This part guides the balls of a linear bushing round four closed circuits. Positions are from the axis and mid-length.

- Balls: steel, 1.588 mm, 24 a circuit. Loaded rows lie 4.794 mm from the axis, 90° apart, straight to ±7.2 mm. Each circuit is flat, in the plane tangent there, with turns of 1.6 mm radius and the return row 3.2 mm to one side.
- Loaded balls touch an 8 mm shaft inside and the sleeve outside. None may fall out when the shaft is withdrawn.
- Sleeve: ground lands 11.176 mm across; four through reliefs, radius 2.8 mm, centred 3.838 mm out and 33.7° round from each loaded row, on the return side. The part must be centred and kept from turning.
- Ends: flat steel washers at ±10.4 mm, bore 9 mm.
- Ball thrust at the turns: a newton or two.
- Greased, -10 to +70 °C. Quantity: 500,000 a year.

Four oval troughs at half a million a year call for moulding, and acetal slides well on steel. Each trough opens outward in one straight direction, so a single slide forms it. Two core pins meet in the bore, 8.25 mm at the middle with 0.5° of draft, which clears the shaft by 0.125 mm a side.

Troughs 1.7 mm wide give the balls 0.11 mm of play. A 1.4 mm slit lets the loaded row reach the shaft but is narrower than a ball. Its lips are 0.25 mm thick at mid-length.

The round outside fits the lands with 0.02 mm a side and centres the part. Four lobes of 2.7 mm radius lie in the reliefs with 0.1 mm of play and stop it turning. At 20.7 mm long it has 0.1 mm of end play, which growth at 70 °C uses up. The gate sits in a dimple 0.5 mm deep, so its scar stays off the washer.

The model, in CadQuery:

```python
"""Retainer."""

from math import atan2, cos, degrees, hypot, radians, sin, tan
import cadquery as cq

SHAFT_D = 8
OUTER_D = 15
CIRCUITS = 4
BALL_D = 1.588  # 1/16 inch, hardened bearing steel, graded to suit each sleeve
BALL_PITCH = 1.6
ROW_BALLS = 9
TURN_BALLS = 3
CHANNEL_W = 1.7
PITCH_R = (SHAFT_D + BALL_D) / 2
ROW_L = ROW_BALLS * BALL_PITCH
TURN_STEP = 180 / TURN_BALLS
TURN_R = BALL_PITCH / 2 / sin(radians(TURN_STEP / 2))
RETURN_R = hypot(PITCH_R, 2 * TURN_R)
RETURN_ANGLE = degrees(atan2(2 * TURN_R, PITCH_R))
LAND_D = SHAFT_D + 2 * BALL_D  # ground tracks of the loaded rows
RELIEF_R = 2.8
RELIEF_PLAY = 0.08  # over the returning balls
RELIEF_AT = RETURN_R + BALL_D / 2 + RELIEF_PLAY - RELIEF_R
RETAINER_L = 20.7  # between the washers of the two seals
RETAINER_BORE = 8.25  # at its middle
RETAINER_PLAY = 0.02  # a side: a push fit on the ground lands, which centre it on the shaft
LOBE_PLAY = 0.1
LOBE_ROOT_R = 0.5
NOSE_CHAMFER = 0.3  # leads the lobes into the reliefs
BORE_CHAMFER = 0.2  # leads the shaft in
SLIT_W = 1.4  # narrower than a ball, so none drops out
SLIT_L = ROW_L + 0.1  # it takes each turn a little wide, which keeps both of its lips blunt
SLIT_ANGLE = 80  # how far the slit follows each turn
DRAFT = 0.5
GATE_R = 5.2  # a dimple keeps the gate's scar off the washer
DIMPLE_D = 1.2
DIMPLE_DEPTH = 0.5
GATE_ANGLE = 180 / CIRCUITS  # over the solid wall between two circuits
GATE = (cq.Location((0, 0, 0), (0, 0, 1), GATE_ANGLE)
        * cq.Location((GATE_R, 0, RETAINER_L / 2 - DIMPLE_DEPTH)))


def channel():
    """The room of one ball circuit: an oval trough with a round floor, open toward +x."""
    section = (
        cq.Sketch()
        .push([(PITCH_R, 0)])
        .circle(CHANNEL_W / 2)
        .reset()
        .push([((PITCH_R + OUTER_D / 2) / 2, 0)])
        .rect(OUTER_D / 2 - PITCH_R, CHANNEL_W)
        .reset()
        .clean()
    )
    row_end = (0, 0, ROW_L / 2)
    turn = cq.Workplane("XY", origin=row_end).placeSketch(section).revolve(180, (0, TURN_R), (-1, TURN_R))
    row = cq.Workplane("XY", origin=row_end).placeSketch(section).extrude(-ROW_L)
    half = turn.union(row)
    trough = half.union(half.rotate((0, TURN_R, 0), (1, TURN_R, 0), 180))

    def run_out(radius):
        """The end of an arc that follows the turn at this radius."""
        angle = radians(180 - SLIT_ANGLE)
        return TURN_R + radius * cos(angle), SLIT_L / 2 + radius * sin(angle)

    slit = (  # the slit through which the loaded row reaches the shaft
        cq.Workplane("YZ", origin=(PITCH_R, 0, 0))
        .moveTo(-SLIT_W / 2, 0)
        .lineTo(-SLIT_W / 2, SLIT_L / 2)
        .tangentArcPoint(run_out(TURN_R + SLIT_W / 2), relative=False)
        .tangentArcPoint(run_out(TURN_R - SLIT_W / 2), relative=False)
        .tangentArcPoint((SLIT_W / 2, SLIT_L / 2), relative=False)
        .lineTo(SLIT_W / 2, 0)
        .close()
        .extrude(-BALL_D)
        .mirror("XY", union=True)
    )
    return trough.union(slit)


def half_bore():
    """The retainer's bore, which widens by its draft from the middle to the end."""
    end = RETAINER_L / 2
    mouth = RETAINER_BORE / 2 + (end - BORE_CHAMFER) * tan(radians(DRAFT))
    return (
        cq.Workplane("XZ")
        .polyline([(0, 0), (RETAINER_BORE / 2, 0), (mouth, end - BORE_CHAMFER), (mouth + BORE_CHAMFER, end), (0, end)])
        .close()
        .revolve(360, (0, 0), (0, 1))
    )


trough, bore = channel(), half_bore()
lobes = (  # lobes key it in the sleeve's reliefs
    cq.Workplane("XY")
    .polarArray(RELIEF_AT, 0, 360, CIRCUITS)
    .circle(RELIEF_R - LOBE_PLAY)
    .extrude(RETAINER_L / 2)
)
retainer = (
    cq.Workplane("XY")
    .circle(LAND_D / 2 - RETAINER_PLAY)
    .extrude(RETAINER_L / 2)
    .union(lobes)
    .edges("|Z")
    .filter(lambda e: hypot(e.Center().x, e.Center().y) < LAND_D / 2)
    .fillet(LOBE_ROOT_R)
    .faces(">Z")
    .edges()
    .chamfer(NOSE_CHAMFER)
    .rotate((0, 0, 0), (0, 0, 1), RETURN_ANGLE)
    .cut(bore)
    .mirror("XY", union=True)
)
for i in range(CIRCUITS):
    retainer = retainer.cut(trough.rotate((0, 0, 0), (0, 0, 1), i * 360 / CIRCUITS))
dimple = cq.Workplane(cq.Plane(GATE)).circle(DIMPLE_D / 2).extrude(DIMPLE_DEPTH)

result = retainer.cut(dimple)
```
